This link joins shoulder and elbow of a robot arm with a payload of 165 kg. Datum: shoulder axis, x along the link, y along the axis, z to the back. The elbow axis is at x = 1,075.

- Shoulder reducer: output face at y = 187, 250 mm register, twelve M16 on 196, one 10 mm pin on that circle.
- Elbow reducer: face at y = 219, 222 mm register, twelve M16 on 176, the same pin.
- Balancer: a 35 mm pin at x = −12, z = 230, in a fork with a 42 mm slot centred on y = 265. It pulls with 22 kN.
- Past each end of travel it meets a 40 mm buffer at y = 128, 200 mm from the shoulder axis and 34° forward of its own line.
- Past each end of the elbow's travel, a 40 mm buffer on the elbow casing meets this link at y = 265: one on its front at about x = 905, one on its back at about x = 865.
- A 25 mm cable bundle enters at the shoulder, leaves at the elbow and is clamped at both.

The drives peak at 12,250 N m (shoulder) and 9,310 N m (elbow). The payload hangs in the plane y = 0. We make 1,500 a year.

The payload hangs well to one side of this link, so it is twisted as well as bent. A closed box resists both, and it also gives the cables a protected way. At 1,500 a year that means a sand casting, in iron for stiffness.

At the waist the box is about 245 × 148 mm with 13 mm walls. One core forms the hollow. It is carried by the two open hub cups, and two 40 mm side holes help to support and clear it. The cups also let the M16 screws in, onto floors 40 mm thick, and the cable clamps sit on the same floors.

The balancer's eye is 40 mm wide, 1 mm clear of the fork on each side, and bored 39 mm for a bush. The pressure there is 22,000 / (35 × 40) = 16 MPa. The casting is parted in the plane of that eye. A tapered peg, about 70 mm across at its root, reaches out to the shoulder's buffers. The elbow's buffers strike the box itself, on its front and back walls.

The model, in CadQuery:

```python
"""Lower arm."""

import math
import cadquery as cq

ARM_LENGTH = 1075  # J2 to J3
DRAFT = 2
STOCK = 4  # left on a casting's machined faces
LEAD_IN = 0.8  # chamfer at bores, spigots and shaft ends
PITCHES = {3: 0.5, 4: 0.7, 5: 0.8, 6: 1, 8: 1.25, 10: 1.5, 12: 1.75, 16: 2, 20: 2.5, 24: 3}  # ISO 261, coarse
CLEARANCE = {3: 3.4, 4: 4.5, 5: 5.5, 6: 6.6, 8: 9, 10: 11, 12: 13.5, 16: 17.5, 20: 22}  # ISO 273, medium
HEADS = {3: 5.5, 4: 7, 5: 8.5, 6: 10, 8: 13, 10: 16, 12: 18, 16: 24, 20: 30}  # ISO 4762: head
RIGHT = (0, -1, 0)
LEFT = (0, 1, 0)
FORE = (1, 0, 0)
DOWN = (0, 0, -1)


def facing(way, x=0, y=0, z=0):
    """The plane through (x, y, z) that looks along way."""
    return cq.Plane((x, y, z), FORE, way)


def raised(plane, height):
    return cq.Plane(plane.origin + plane.zDir * height, plane.xDir, plane.zDir)


def polar(radius, angle):
    return radius * math.cos(math.radians(angle)), radius * math.sin(math.radians(angle))


def bolt_circle(count, d, start=0, without=()):
    return tuple(polar(d / 2, start + 360 * k / count) for k in range(count) if k not in without)


def oblong(x0, x1, y0, y1, radius=0):
    return [(x0, y0, radius), (x1, y0, radius), (x1, y1, radius), (x0, y1, radius)]


def outline(corners):
    """A sketch through corners (x, y) or (x, y, radius)."""
    sketch = cq.Sketch().polygon([corner[:2] for corner in [*corners, corners[0]]])
    for x, y, *radius in corners:
        if radius and radius[0]:
            sketch = sketch.reset().vertices(cq.selectors.NearestToPointSelector((x, y, 0))).fillet(radius[0])
    return sketch.reset()


def turned(profile, plane=cq.Plane.XY()):
    """The profile (r, z) or (r, z, radius), revolved about the plane's normal."""
    body = cq.Workplane("XZ").placeSketch(outline(profile)).revolve(360, (0, 0, 0), (0, 1, 0))
    return body.val().moved(cq.Location(plane))


def pad(corners, y, height, edge):
    """A drafted block that rises to the right from y, with its top edge rounded."""
    block = cq.Workplane(facing(RIGHT, y=y)).placeSketch(outline(corners)).extrude(height, taper=DRAFT)
    return block.faces("<Y").edges().fillet(edge)


def boss(d, plane, *heights, edge=3):
    """A round drafted boss, d across at the plane."""
    slope = math.tan(math.radians(DRAFT))
    low, high = min(0, *heights), max(0, *heights)
    below = [(0, low), (d / 2 + low * slope, low, edge)] if low else [(0, 0)]
    above = [(d / 2 - high * slope, high, edge), (0, high)] if high else [(0, 0)]
    return turned([*below, (d / 2, 0), *above], plane)


# A cone cut parallel to its axis, 100 away from it, is bounded by a hyperbola
HYPERBOLA = (
    cq.Workplane(obj=cq.Solid.makeCone(0, 200, 200, cq.Vector(0, -100, 0)))
    .cut(cq.Workplane("XY").box(500, 200, 400, centered=(True, False, False)))
    .edges("%HYPERBOLA")
    .val()
)


def conic_corner(start, corner, end, bulge):
    """A piece of the hyperbola, stretched to run from start to end with its tangents through corner."""
    weight = (bulge - 0.5) / (1 - bulge)
    reach = math.acosh(weight)
    arc = HYPERBOLA.trim(-reach, reach)
    middle = (start + end) * 0.5
    across = (end - start) * (1 / (arc.endPoint().x - arc.startPoint().x))
    rise = (middle - corner) * (1 / (100 * (weight - 1 / weight)))
    columns = (across, cq.Vector(1, 0, 0), rise, middle - rise * (100 * weight))
    return arc.transformGeometry(cq.Matrix([list(row) for row in zip(*[column.toTuple() for column in columns])]))


def cross_section(x, y0, y1, z0, z1, full_above, full_below, mid):
    """A rounded outline across x, widest at the parting mid; fullness 2 is an ellipse and 6 nearly square."""
    y, half, edges = (y0 + y1) / 2, (y1 - y0) / 2, []
    for z, power, way in ((z1, full_above, 1), (z0, full_below, -1)):
        crown = half - min(math.tan(math.radians(DRAFT)) * abs(z - mid), 0.6 * half)
        hull = [cq.Vector(x, y + way * across, level) for across, level in ((half, mid), (crown, z), (0, z), (-crown, z), (-half, mid))]
        edges += [conic_corner(*arc, 0.5 ** (1 / power)) for arc in (hull[:3], hull[2:])]
    return cq.Wire.assembleEdges(edges)


def evened(rows, count):
    """Rows at even steps, on curves that pass through the given ones and never overshoot them."""
    steps = [math.hypot(b[0] - a[0], max(abs(v - u) for u, v in zip(a[1:], b[1:]))) for a, b in zip(rows, rows[1:])]
    rates = [[(v - u) / h for u, v in zip(a, b)] for a, b, h in zip(rows, rows[1:], steps)]
    inner = [[2 * p * q / (p + q) if p * q > 0 else 0 for p, q in zip(a, b)] for a, b in zip(rates, rates[1:])]
    slopes = [rates[0], *inner, rates[-1]]
    for i in range(count):
        along, k = i * sum(steps) / (count - 1), 0
        while k < len(steps) - 1 and along > steps[k]:
            along, k = along - steps[k], k + 1
        t, h = along / steps[k], steps[k]
        yield [(1 - t) ** 2 * ((1 + 2 * t) * a + t * h * p) + t * t * ((3 - 2 * t) * b + (t - 1) * h * q)
               for a, b, p, q in zip(rows[k], rows[k + 1], slopes[k], slopes[k + 1])]


def lofted(rows, plane, fullness, mid, count=24):
    """A smooth body along the plane's x through rows (x, y0, y1, z0, z1)."""
    body = cq.Solid.makeLoft([cross_section(*row, *fullness, mid) for row in evened(rows, count)])
    return body.moved(cq.Location(plane))


def spot_face(plane, d, rise=STOCK + 2):
    """A round flat face, d across, cut down through rise."""
    return turned([(0, 0), (d / 2, 0), (d / 2, rise), (0, rise)], plane)


def bore(plane, d, depth):
    """A seat with a lead-in at its mouth."""
    r = d / 2
    return turned([(0, -depth), (r, -depth), (r, -LEAD_IN), (r + LEAD_IN, 0), (0, 0)], plane)


def holes(plane, spots, d, depth, drill_d=0, drill_depth=0, head_d=0, rise=0):
    """Drilled, tapped or reamed holes; a counterbore head_d across stands rise above the plane."""
    r, drill, top = d / 2, (drill_d or d) / 2, (head_d or d) / 2
    drill_depth = drill_depth or depth
    point = drill * math.tan(math.radians(20))
    profile = [(0, -drill_depth - point), (drill, -drill_depth), (drill, -depth), (r, -depth),
               (r, 0), (top, 0), (top, rise), (0, rise)]
    hole = turned(list(dict.fromkeys(profile)))
    return [hole.moved(cq.Location(plane) * cq.Location(cq.Vector(*spot))) for spot in spots]


CENTRE, BRACKET_SCREWS = ((0, 0),), ((0, 0), (20, 0))


def tapped(plane, spots, size, depth):
    pitch = PITCHES[size]
    return holes(plane, spots, size, depth, size - pitch, depth + 3 * pitch)


def for_screws(plane, spots, size, depth, sunk):
    """Clearance holes under heads that bear on the plane, counterbored from sunk above it."""
    return holes(plane, spots, CLEARANCE[size], depth, head_d=HEADS[size] + 2, rise=sunk)


def bracket_seat(plane):
    """Two spot faces under a cable bracket's foot, and its tapped holes."""
    faces = [spot_face(plane, 50).moved(cq.Location(plane.xDir * x)) for x in (-26, 13)]
    return faces + tapped(plane, BRACKET_SCREWS, 6, 12)


class Reducer:
    def __init__(self, height, output_d, output_bolts, output_screw):
        self.height = height  # to the output face
        self.output_d = output_d
        self.output_bolts = output_bolts
        self.output_screw = output_screw

    def dowel_hole(self, plane):
        """In the link whose face lies on this plane, against the output."""
        d = min(self.output_screw, 10)
        return holes(plane, ((math.hypot(*self.output_bolts[0]), 0),), d, d + 1, d - 0.25, d + 3)


J2_REDUCER = Reducer(112, 250, bolt_circle(12, 196, 15), 16)
J3_REDUCER = Reducer(109, 222, bolt_circle(12, 176, 15), 16)
FIXTURE_HOLE = 8  # the large castings are bolted down through such holes to be milled
J2_SEAT_Y = 75
BALANCER_Y = 265
ARM_ROWS = [  # x, back and front (measured forward, so -z), inner side, outer side; ARM_ROOM likewise
    (-180, -20, 36, 222, 305), (-165, -66, 82, 206, 320), (-120, -128, 144, 200, 326), (-60, -163, 180, 200, 328), (0, -172, 190, 200, 330),
    (70, -155, 191, 200, 338), (150, -105, 191, 200, 348), (240, -68, 190, 202, 353), (440, -58, 187, 208, 356), (640, -60, 184, 215, 356),
    (790, -74, 181, 222, 353), (900, -105, 177, 226, 348), (1000, -148, 170, 228, 338), (1075, -162, 163, 228, 332), (1135, -150, 150, 228, 330),
    (1190, -114, 114, 228, 328), (1225, -62, 62, 232, 320), (1237, -24, 24, 242, 305)]
ARM_ROOM = [(80, -60, 80, 240, 312), (120, -78, 150, 234, 326), (170, -72, 170, 216, 333), (240, -54, 176, 215, 339), (440, -45, 174, 221, 343), (640, -47, 171, 228, 343),
            (790, -60, 168, 235, 340), (900, -86, 160, 240, 333), (960, -84, 130, 266, 324), (1000, -50, 60, 272, 316)]
LOWER_HUB = facing(RIGHT, 0, J2_SEAT_Y + J2_REDUCER.height)
ELBOW_SEAT_Y = 110
UPPER_HUB = facing(RIGHT, ARM_LENGTH, ELBOW_SEAT_Y + J3_REDUCER.height)
HUB_FLOOR, HUB_PILOT = 40, 6
ARM_HUBS = ((LOWER_HUB, J2_REDUCER, 240), (UPPER_HUB, J3_REDUCER, 214))  # seat, reducer, diameter of the cup for its bolts
CRANK, CRANK_ANGLE, CRANK_WIDTH, CRANK_PIN_D = 230, 93, 40, 35  # the balancer's pin
CRANK_X, CRANK_Z = polar(CRANK, CRANK_ANGLE)
CORE_HOLES = (facing(RIGHT, 280, 200, -64), facing(RIGHT, 762, 218, -60))
CORE_HOLE_D = 40
ARM_PADS = (oblong(487, 572, -108, -23, 8), oblong(402, 416, -102, -22, 5))  # seats for equipment
ARM_PAD_Y = 204
ARM_EYE = facing(RIGHT, 530, ARM_PAD_Y, -65)  # for a hoist ring
ARM_STOP = facing(RIGHT, 166, 215, -112)


def cup_floor(hub):
    return facing(LEFT, hub.origin.x, hub.origin.y + HUB_FLOOR)


ARM_BRACKETS = [cq.Plane(cup_floor(hub).origin + cq.Vector(x, 0, -25), DOWN, LEFT) for hub, x in ((LOWER_HUB, 20), (UPPER_HUB, -10))]


def lower_arm_body():
    lug = [(-90, 100), (CRANK_X - 38, CRANK_Z + 44, 34), (CRANK_X + 38, CRANK_Z + 44, 34), (65, 110)]
    body = cq.Workplane(obj=lofted(ARM_ROWS, facing(LEFT), (3.5, 7), BALANCER_Y, 44))
    for hub, reducer, _ in ARM_HUBS:
        body = body.union(boss(reducer.output_d + 36, raised(hub, -30), 30 + HUB_PILOT + STOCK))
    body = body.union(pad(lug, BALANCER_Y, CRANK_WIDTH / 2 - 2, 4).mirror("XZ", (0, BALANCER_Y, 0), union=True))
    body = body.union(boss(76, facing(LEFT, CRANK_X, BALANCER_Y, CRANK_Z), CRANK_WIDTH / 2 + STOCK, -CRANK_WIDTH / 2 - STOCK))
    for face in CORE_HOLES:
        body = body.union(boss(58, raised(face, -10), 10 + STOCK))
    for corners in ARM_PADS:
        body = body.union(pad(corners, ARM_PAD_Y + 14, 14, 2))
    # meets a buffer just past each end of J2
    return body.union(turned([(0, 0), (38, 0), (25.6, 68, 30), (24.4, 102, 8), (0, 102)], ARM_STOP))


def lower_arm_core():
    core = cq.Workplane(obj=lofted(ARM_ROOM, facing(LEFT), (3.5, 6), BALANCER_Y + 20))
    for hub, _, cup in ARM_HUBS:
        core = core.union(turned([(0, STOCK), (cup / 2 + 2, STOCK, 4), (cup / 2 - 1, 135), (0, 135)], cup_floor(hub)))
    for face in CORE_HOLES:
        core = core.union(boss(CORE_HOLE_D - 6, raised(face, -40), 75))
    return core


def arm_seats():
    """The faces and bores that are milled before any hole is drilled."""
    seats = []
    for hub, reducer, _ in ARM_HUBS:
        rim = raised(hub, HUB_PILOT)
        seats += [spot_face(rim, reducer.output_d + 44), bore(rim, reducer.output_d, HUB_PILOT)]
    left = facing(LEFT, CRANK_X, BALANCER_Y + CRANK_WIDTH / 2, CRANK_Z)
    right = facing(RIGHT, CRANK_X, BALANCER_Y - CRANK_WIDTH / 2, CRANK_Z)
    seats += [spot_face(left, 96), spot_face(right, 96), bore(left, CRANK_PIN_D + 4, CRANK_WIDTH + 1)]
    for face in CORE_HOLES:
        seats += [spot_face(face, 66), bore(face, CORE_HOLE_D, 24)]
    return seats


def arm_holes():
    drilled = []
    for hub, reducer, _ in ARM_HUBS:
        drilled += holes(hub, bolt_circle(4, 128, without=(3,)), FIXTURE_HOLE, HUB_FLOOR + STOCK + 2)
        drilled += reducer.dowel_hole(hub)
        drilled += for_screws(cup_floor(hub), reducer.output_bolts, reducer.output_screw, HUB_FLOOR + 1, STOCK + 1)
    drilled += tapped(ARM_EYE, CENTRE, 12, 24)
    for seat in ARM_BRACKETS:
        drilled += bracket_seat(seat)
    return drilled


arm = lower_arm_body().cut(lower_arm_core())
for seat in arm_seats():
    arm = arm.cut(seat, clean=False)

result = cq.Workplane(obj=arm.val().cut(*arm_holes()))
```
